People will step on this robot. Under its top cover, front and rear, something must carry an 800 N foot at mid-span to two posts.

The posts stand at x ±278. Each is 20 mm thick up to a shoulder, with a 10 mm tip above it that also locates the cover. The cover's plastic rim lies flat on this part, whose top must be 2.5 mm above the shoulders.

The front one also carries a small socket box on its side toward the robot's middle. The box has two M4 screws at x 171 and 257, 18 below the top, and the fitter can't reach behind them.  Please make front and rear alike: 600 a year in all.

The foot bends the beam with 800 × 556/4 = 111 N m. A flat strip of the allowed 2.5 mm could not carry that, so the sheet is bent into a channel with its legs down: 40 wide and 30 high. Its section modulus is about 1,080 mm³, which gives 103 MPa, roughly half the yield of 5052-H32. It sags about 2 mm.

The web is the 2.5 mm between shoulder and rim, so the load goes straight down into the posts. Holes of 10.5 drop over their tips and locate the beam without screws; the cover holds it down.

At 580 long it ends 12 beyond the posts' centres.

One leg has two 5.4 mm holes for self-clinching M4 nuts, which need no hand behind them. Both beams get these holes, so there is only one part to stock.

The model, in build123d:

```python
"""Deck beam. Spans two pillars under hood and deck, so that they bear a foot; both beams have the socket's holes"""

import math
from build123d import *

SHEET = 2.5
CLINCH = {4: (5.4, 7.9, 2), 5: (6.4, 8.7, 2), 6: (8.7, 11, 4)}  # self-clinching nuts: hole, body and its height
WALL = 3
DECK_Z = 425
DECK_T = 3
PILLAR_X = 278
PILLAR_TIP = 10
DECK_BEAM_L, DECK_BEAM_W, DECK_BEAM_H, DECK_BEAM_TOP = 580, 40, 30, DECK_Z - DECK_T - WALL
HOOD_SOCKET_X, HOOD_SOCKET_Z = 214, 401  # on the front beam, in reach once the deck is off
UNITS = {
    "Servo driver": (136, 30, 100, (-52, -20, 12, 44, 60)),
    "Safety relay": (90, 24, 100, (-35, -21, -7, 7, 21, 35)),
    "Radio": (66, 50, 26, (0,)),
    "Computer": (100, 76, 32, (-36, -12, 12, 36)),
    "Converter": (110, 70, 40, (-40, 0, 20, 40)),
    "Contactor": (54, 50, 44, (-18, 0, 18)),
    "Fuse holder": (80, 30, 35, (-28, 28)),
    "Distribution block": (86, 36, 40, (-35, -21, -7, 7, 21, 35)),
    "Charge diode": (40, 30, 35, (-13, 0, 13)),
    "Battery guard": (40, 36, 25, (-13, 0, 13)),
    "Hood socket": (74, 20, 14, (-27, -9, 9, 27)),
}
FOOT_L = 12


def circle_of(pcd, count, start=0.0, centre=(0, 0)):
    turns = [math.radians(start + 360 * k / count) for k in range(count)]
    return [(centre[0] + pcd / 2 * math.cos(t), centre[1] + pcd / 2 * math.sin(t)) for t in turns]


def feet(name, x=0, y=0, turn=0):
    return circle_of(UNITS[name][0] + FOOT_L, 2, turn, (x, y))


def outline(*corners):
    """A closed outline through (x, y) or (x, y, radius)."""
    with BuildSketch() as sketch:
        points = [c[:2] for c in corners]
        area = sum(a[0] * b[1] - a[1] * b[0] for a, b in zip(points, points[1:] + points[:1]))
        Polygon(*(points if area > 0 else points[::-1]), align=None)
        for x, y, radius in (c for c in corners if len(c) > 2):
            fillet(sketch.vertices().sort_by_distance((x, y, 0))[0], radius)
    return sketch.sketch


def folded(thickness, *points):
    """Section of a bent sheet whose outer face runs through the points, with the metal to its left; inside radii are one thickness."""
    line = [Vector(p) for p in points]
    ways = [(b - a).normalized() for a, b in zip(line, line[1:])]
    normals = [Vector(-w.Y, w.X) for w in ways]
    face, back = [], []
    for k, p in enumerate(line):
        a, b = normals[max(k - 1, 0)], normals[min(k, len(ways) - 1)]
        q = p + (a + b) * (thickness / (1 + a.dot(b)))
        turn = a.cross(b).Z
        radii = [(), ()] if abs(turn) < 1e-6 else [(2 * thickness,), (thickness,)][:: 1 if turn > 0 else -1]
        face.append((p.X, p.Y, *radii[0]))
        back.append((q.X, q.Y, *radii[1]))
    return outline(*face, *back[::-1])


def holes(points, d, plane=Plane.XY, depth=None):
    """Plain or tapped holes at points of a plane: right through, or depth deep below it."""
    with Locations(*(plane.location * Pos(*p) for p in points)):
        Hole(d / 2, depth)


half = DECK_BEAM_W / 2
with BuildPart() as beam:
    extrude(Plane.YZ * folded(SHEET, (half, -DECK_BEAM_H), (half, 0), (-half, 0), (-half, -DECK_BEAM_H)), amount=DECK_BEAM_L / 2, both=True)
    holes([(side * PILLAR_X, 0) for side in (1, -1)], PILLAR_TIP + 0.5)
    holes(feet("Hood socket", HOOD_SOCKET_X, DECK_BEAM_TOP - HOOD_SOCKET_Z), CLINCH[4][0], Plane((0, half, 0), (1, 0, 0), (0, 1, 0)), SHEET)

result = beam.part
```
